Side cover for the electronics bay of a bench instrument. It must come off with the instrument on the bench: up 5 mm, then out sideways. In mm, x runs back, y left, z up from the case's front right corner at bench level.

- A trap door ends at x 80.7. Behind it a wall's rear face is x 81.5, with a fan on it from y 14.
- Base top z 9.5, with pegs at x/y 92/12 and 370/12: 4.5 mm across at the root, M3 above, 4.5 mm high.
- Deck top z 387.5, threaded M3 at 100/10.5.
- Top cover from z 389 up, with a lip that reaches in to y 7. It is taken off first.
- Rear panel x 407 to 408.5, threaded M3 at y 14, z 60 and 300. Its foot begins at y 22.

A fan on top of the deck at x 355 draws air up past the boards. Slots may be 4 mm wide at most; another instrument may stand 50 mm away. Weight limit 1.8 kg. Wiped with ethanol. 500 a year.

To come off upwards and then sideways, the panel hooks on to pegs and needs only three screws. Its bottom flange has two 5.2 mm holes that drop over the 4.5 mm roots. Raised 5 mm, it clears the peg tips by 0.5 mm.

It is one DC01 sheet, punched, bent and powder coated. With flanges and less the slots there is about 0.132 m² of metal: 0.132 × 1.5 × 7.85 = 1.6 kg. In 2 mm it would weigh 2.1 kg.

A 15 mm ledge at the top lies on the deck and takes one screw. The 20 mm rear flange covers the rear panel's edge and takes two. The bottom flange is also 20 mm, which ends 2 mm short of the rear panel's foot. In front, a 12 mm lip lies against the wall and stops 2 mm before the fan.

There are 154 slots of 3.2 × 25.4 mm, 12,500 mm² in all. Four groups are low down towards the rear and three run along the top.

The model, in CadQuery:

```python
"""Right panel."""

import math

import cadquery as cq

DEPTH = 410
T, BEND = 1.5, 1.5  # sheet, and its inner bend radius
CORNER = T + BEND
FLANGE, LIP, EDGE = 20, 12, 12  # a screwed flange, a stiffening lip, a screw from the corner
FOOT_H, WAIST, SEAM, GAP = 8, 389, 81.5, 0.8  # the top cover begins at the waist, the trap door ends at the seam
FLOOR, DECK = FOOT_H + T, WAIST - T
CEILING, BACK = DECK - T, DEPTH - 2 * T
LEDGE, LEDGE_SCREW = 15, 10.5  # the side panels lie on the deck
PANEL_CLEAR = 4.2
PEG_HOLE = 5.2
SLOT_W, SLOT_H, SLOT_PITCH, ROW_PITCH = 3.2, 25.4, 6.35, 28.6
PANEL_VENT_Z = 352.6
VENT_XS = (123, 245.7, 367.7)
LOW_VENTS = [(x, z) for x in (292.8, VENT_XS[2]) for z in (61.6, 124.5)]


def fold(origin, inward, along, length, width):
    """A bend from the sheet to one side, with a leg that ends at length, outside."""
    outer = CORNER - CORNER * math.sqrt(0.5)
    inner = CORNER - BEND * math.sqrt(0.5)
    return (
        cq.Workplane(cq.Plane(origin=origin, xDir=inward, normal=along))
        .moveTo(CORNER, 0)
        .threePointArc((outer, outer), (0, CORNER))
        .lineTo(0, length)
        .lineTo(T, length)
        .lineTo(T, CORNER)
        .threePointArc((inner, inner), (CORNER, T))
        .close()
        .extrude(width)
    )


left, right = SEAM + CORNER, BACK - GAP
low, high = FLOOR + CORNER, WAIST - CORNER

panel = (
    cq.Workplane("XY", origin=(left, 0, low))
    .box(DEPTH - CORNER - left, T, high - low, centered=False)
    .union(fold((left, 0, WAIST), (0, 0, -1), (1, 0, 0), LEDGE, right - left))  # top
    .union(fold((SEAM, 0, low), (1, 0, 0), (0, 0, 1), LIP, CEILING - 7 - low))  # front
    .union(fold((right, 0, FLOOR), (0, 0, 1), (-1, 0, 0), FLANGE, right - left))  # bottom
    .union(fold((DEPTH, 0, high), (-1, 0, 0), (0, 0, -1), FLANGE, high - low))  # rear
)

# vents
for x, z in [(x, PANEL_VENT_Z) for x in VENT_XS] + LOW_VENTS:
    panel = panel.cut(
        cq.Workplane("XZ", origin=(x, 0, z))
        .rarray(SLOT_PITCH, ROW_PITCH, 11, 2)
        .rect(SLOT_W, SLOT_H)
        .extrude(-T)
    )

# right panel screws
panel = panel.cut(
    cq.Workplane("YZ", origin=(DEPTH, 0, 0))
    .pushPoints([(EDGE + 2, z) for z in (60, 300)])
    .circle(PANEL_CLEAR / 2)
    .extrude(-T)
)

# right ledge screw
panel = panel.cut(
    cq.Workplane("XY", origin=(100, LEDGE_SCREW, WAIST))
    .circle(PANEL_CLEAR / 2)
    .extrude(-T)
)

# right pegs: they stay in the base, and the side panels lift off their tips
panel = panel.cut(
    cq.Workplane("XY", origin=(0, 0, FOOT_H))
    .pushPoints([(x, EDGE) for x in (92, 370)])
    .circle(PEG_HOLE / 2)
    .extrude(2 * T)
)

result = panel
```
